To turn a robot vacuum's wheels, a gear on their level axle meshes with a nylon pinion on an upright shaft that crosses above. The axle is 2 mm steel with a 2.1 mm knurl. The pinion has 10 teeth, module 0.5, shift +0.2, and fills 3.15 to 5.95 mm above the axle's centre. The axle should turn at 10/18 of its speed. Measured along the axle from the pinion's axis, a fixed block starts at 1.95 mm and the carrier's wall stands at 5.7 mm; the gear runs between them. There are 6.4 mm free above the axle's centre and 6.0 mm below. The pinion's torque is 9 mN·m running and 48 mN·m in a stall. One per robot, 200,000 a year.

The axes cross at a right angle with little room, so this is a face gear with 18 teeth on the side of a disc. The pinion may then sit anywhere along its own axis, which bevel gears would not allow.

The teeth stand 3.2 mm from the pinion's axis, are 0.9 mm wide and lie within a 10.9 mm disc. A stall puts 48/2.5 = 19 N on a tooth. At the tip that means 57 MPa at the foot, which is 1.2 to 1.8 mm thick. Acetal bears this briefly, but not as a running load. Running, it is about 11 MPa.

The pinion pushes the gear away, so a 4.4 mm hub runs back to the carrier's wall with 0.05 mm of play and takes the thrust. A short nose in front lengthens the 1.96 mm bore to 3.5 mm on the knurl. The gate is on the disc's rim, since the hub's end rubs.

CAD program (CadQuery, mm):

```python
"""Axle crown."""

from math import acos, cos, pi, radians, tan
import cadquery as cq

DRAFT = 0.6
THIN = 1.2
PRESS_D = 1.96
MODULE = 0.5
PRESSURE_ANGLE = 20
SHIFT = 0.2
PINION_TEETH = 10
AXLE_TEETH = 18
HUB_D = 4.4
TURRET_FLAT = 7
STIRRUP_X = -1.9
AXLE_CROWN_W = 0.9  # width of the teeth
AXLE_CROWN_D = MODULE * AXLE_TEETH + 2 * AXLE_CROWN_W + 0.1
CROWN_ROOT = MODULE * (PINION_TEETH / 2 + SHIFT + 1.2)  # from a pinion's axis to the root of its crown


def lean(height, angle=DRAFT):
    return abs(height) * tan(radians(angle))


def crown_tooth(teeth, root_z, width):
    """A face tooth for the pinion, standing on root_z, on +x."""
    alpha, pitch = radians(PRESSURE_ANGLE), MODULE * PINION_TEETH / 2
    inner, high = MODULE * teeth / 2, 2.05 * MODULE

    def section(radius):
        rolling = radius * PINION_TEETH / teeth
        slope = acos(pitch * cos(alpha) / rolling)
        half = rolling * ((pi / 2 - 2 * SHIFT * tan(alpha)) / PINION_TEETH - tan(alpha) + alpha + tan(slope) - slope) - 0.01
        foot, top = (half + (CROWN_ROOT - h - rolling) * tan(slope) for h in (0, high))
        return [(-foot, root_z), (foot, root_z), (top, root_z + high), (-top, root_z + high)]

    return (
        cq.Workplane("YZ", origin=(inner, 0, 0))
        .polyline(section(inner)).close()
        .workplane(offset=width)
        .polyline(section(inner + width)).close()
        .loft(ruled=True)
    )


def make_axle_crown():
    """Its teeth stand on z = 0 and the pinion's axis is at z = 3.2; the hub's end bears on the carrier's wall, with 0.05 of play."""
    hub, nose = TURRET_FLAT - THIN - 0.17 - CROWN_ROOT, CROWN_ROOT + STIRRUP_X - 0.2
    crown = (
        cq.Workplane("XZ")
        .polyline([
            (PRESS_D / 2, -hub),
            (HUB_D / 2, -hub),
            (HUB_D / 2 + lean(hub - THIN), -THIN),
            (AXLE_CROWN_D / 2, -THIN),
            (AXLE_CROWN_D / 2, 0),
            (HUB_D / 2 + lean(nose), 0),
            (HUB_D / 2, nose),
            (PRESS_D / 2 + 0.2, nose),  # lead-in for the shaft
            (PRESS_D / 2, nose - 0.3),
        ])
        .close()
        .revolve(360, (0, 0), (0, 1))
    )
    # a gap between teeth is on +x
    tooth = crown_tooth(AXLE_TEETH, 0, AXLE_CROWN_W)
    for k in range(AXLE_TEETH):
        crown = crown.union(tooth.rotate((0, 0, 0), (0, 0, 1), (k + 0.5) * 360 / AXLE_TEETH))
    return crown


result = make_axle_crown()
```
